An L-shaped flat heater covers two neighbouring walls of an oven chamber. This is its inner skin: it lies on the chamber, passes the heat on and holds the loose layers together at their free edges. Two per oven, 600 a year.

The chamber is 258 mm square outside, with 19 mm corners, in stainless 304. Measure u from each wall's middle, positive toward the shared corner, and v from the heater's rear edge. The layers (mica, windings, outer sheet) are 2.1 mm thick together, 276 mm long, and end at u -110. The skin slides over them lengthwise.

M5 studs, 12 mm long with 6.5 mm flanges, stand on both walls at u -55, v 9, 131 and 267, and at u 55, v 9, 145 and 267. Each clamps with 350 N. One wall also has a sensor stud at u -80, v 131; on the second heater it is the other wall. The finished heater is set on diagonally, over both walls' studs at once.

The windings reach about 370 °C.

The skin has to touch the wall everywhere, so it is thin: 0.4 mm stainless 430, which stands 370 °C without a coating. It is laser cut, hemmed on two edges, then rolled round the corner to the chamber's 19 mm radius.

The hems fold back 4 mm over the outer sheet. Inside they are 2.5 mm high for layers of 2.1 mm. The 0.4 mm of play lets the skin slide on over 276 mm, and afterwards the edges cannot spread.

Going on diagonally, the heater shifts 12 mm along each wall while it drops over the 12 mm studs. Round holes would jam, so each stud gets a slot 20 mm long that runs away from the corner.

The slots are 8 mm wide, 0.75 mm a side clear of the flanges. The 304 wall grows more than the 430 skin, by about 129 x 0.000007 x 260 = 0.23 mm at the end studs.

Both walls have the sensor's slot, so one part fits both heaters.

The part in OpenSCAD (millimetres):

```openscad
// Heater liner. Lies on the chamber; its hems close round the stack.

$fn = 96;
eps = 0.1;

CHAMBER = 248;
WALL = 5;
CORNER = 14;
HALF = CHAMBER / 2 + WALL;
HEATER_L = 276;
HEATER_REACH = 110;
CARD_T = 0.5;
RIBBON_T = 0.15;
LAYERS = [0.4, 0.4, CARD_T + 2 * RIBBON_T, 0.4, 0.5];  // liner, mica, wound card, mica, sheath
STACK = LAYERS * [1, 1, 1, 1, 1];
HEATER_OUT = HALF + STACK;
HEATER_HEM = 4;  // the liner's edges, folded back over the sheath with room to slide on
HEM_PLAY = 0.4;
BRACE_U = 55;
BRACE_END = 9;
BRACE_STAGGER = 7;
BRACE_HOLES = [BRACE_END - HEATER_L / 2, BRACE_STAGGER, HEATER_L / 2 - BRACE_END];
STUD_L = 12;
HEATER_SLOT = 8;  // it clears the studs' flanges while the wall grows under the heater
SENSOR_U = -80;  // the sensor's stud, on one of each heater's two walls
SENSOR_V = HEATER_L / 2 - BRACE_STAGGER;

WALL_STUDS = concat(
    [for (s = [-1, 1], v = BRACE_HOLES) [s * BRACE_U, HEATER_L / 2 + s * v]],
    [[SENSOR_U, SENSOR_V]]
);

t = LAYERS[0];
r = (STACK + HEM_PLAY + t) / 2;


// What is drawn for one wall, on both walls.
module both_walls() {
    children();
    mirror([1, -1, 0]) children();
}


// A square from low to high, its far corner rounded.
module rounded(low, high, radius) {
    hull() {
        translate([low, low]) square([high - low, 1]);
        translate([low, low]) square([1, high - low]);
        translate([high - radius, high - radius]) circle(radius, $fn = 192);
    }
}


// The section of the sheet, folded round the chamber's corner.
module sheet() {
    difference() {
        rounded(-HEATER_REACH, HALF + t, CORNER + WALL + t);
        rounded(-HEATER_REACH - eps, HALF, CORNER + WALL);
    }
}


module hem() {
    translate([-HEATER_REACH, HALF + r])
        difference() {
            circle(r);
            circle(r - t);
            translate([0, -1.5 * r]) square([2 * r, 3 * r]);
        }
    translate([-HEATER_REACH, HEATER_OUT + HEM_PLAY]) square([HEATER_HEM, t]);
}


// They let a heater pass over the studs of both its walls at once.
module stud_slots() {
    for (stud = WALL_STUDS)
        translate(stud)
            hull() {
                circle(d = HEATER_SLOT);
                translate([-STUD_L, 0]) circle(d = HEATER_SLOT);
            }
}


difference() {
    linear_extrude(HEATER_L) {
        sheet();
        both_walls() hem();
    }
    both_walls()
        translate([0, HALF + t + eps, 0])
            rotate([90, 0, 0])
                linear_extrude(t + 2 * eps) stud_slots();
}
```
